This piece passes the push of an M6 hand screw, about 3,600 N from a 4.8 mm tip, to a thin-walled steel tube of 32 mm diameter without denting it, and so locks a sliding collar. Measured from the tube's axis and the screw's height, it lives in a pocket of the collar that is 10.5 mm wide, reaches out to 20 mm radius, and runs from 7.25 mm above the screw to 12 mm below, where a flange closes it. Between pocket and tube lies a plastic sleeve, from 16.15 to 17.55 mm radius, with a 7 mm upright slit; the piece must reach through the slit yet never fall out when the collar is off the tube, and 20,000 are needed a year.

The screw's bare tip would press on 18 mm², or about 200 MPa. A nose 6.5 mm wide and 18.75 mm tall spreads the same push over 122 mm², about 30 MPa.

The nose passes the 7 mm slit with 0.25 mm each side. Its face is hollowed to 16.03 mm radius, a hair over the tube's, so its edges do not dig in. Behind it the body widens to 10 mm. These wings stop at 18 mm radius, outside the sleeve, which therefore keeps the shoe in.

The flat back lies at 19.75 mm, so the shoe can draw back 0.25 mm when the screw is slack.

Sintered steel suits it: the shape is a stepped block without undercuts, pressed lying on its back, with 1 mm corners.

The model, in FreeCAD:

```python
"""Clamp shoe. Its nose spreads the wing screw's push over the tube; its wings lie behind the liner, which shuts it in."""

import FreeCAD as App
import Part
from FreeCAD import Vector

TUBE_D = 32
COLLAR_BOTTOM = -12
COLLAR_TOP = 22
SHOE_R, SHOE_WING_R, SHOE_BACK, SHOE_W, SHOE_NOSE_W, SHOE_TOP, SHOE_PLAY = TUBE_D / 2 + 0.03, 18, 19.75, 10, 6.5, 7, 0.25


def shoe_block(width, radius):
    bottom = COLLAR_BOTTOM + SHOE_PLAY
    block = Part.makeBox(SHOE_BACK, width, SHOE_TOP - bottom, Vector(0, -width / 2, bottom))
    block = block.makeFillet(1, [e for e in block.Edges if e.BoundBox.XLength > 1])
    bore = Part.makeCylinder(radius, 2 * COLLAR_TOP, Vector(0, 0, -COLLAR_TOP))
    # Half a turn keeps the cylinder's seam off the shoe
    return block.cut(bore.rotated(Vector(0, 0, 0), Vector(0, 0, 1), 180))


shoe = shoe_block(SHOE_W, SHOE_WING_R).fuse(shoe_block(SHOE_NOSE_W, SHOE_R)).removeSplitter()

result = shoe
Part.show(result)
```
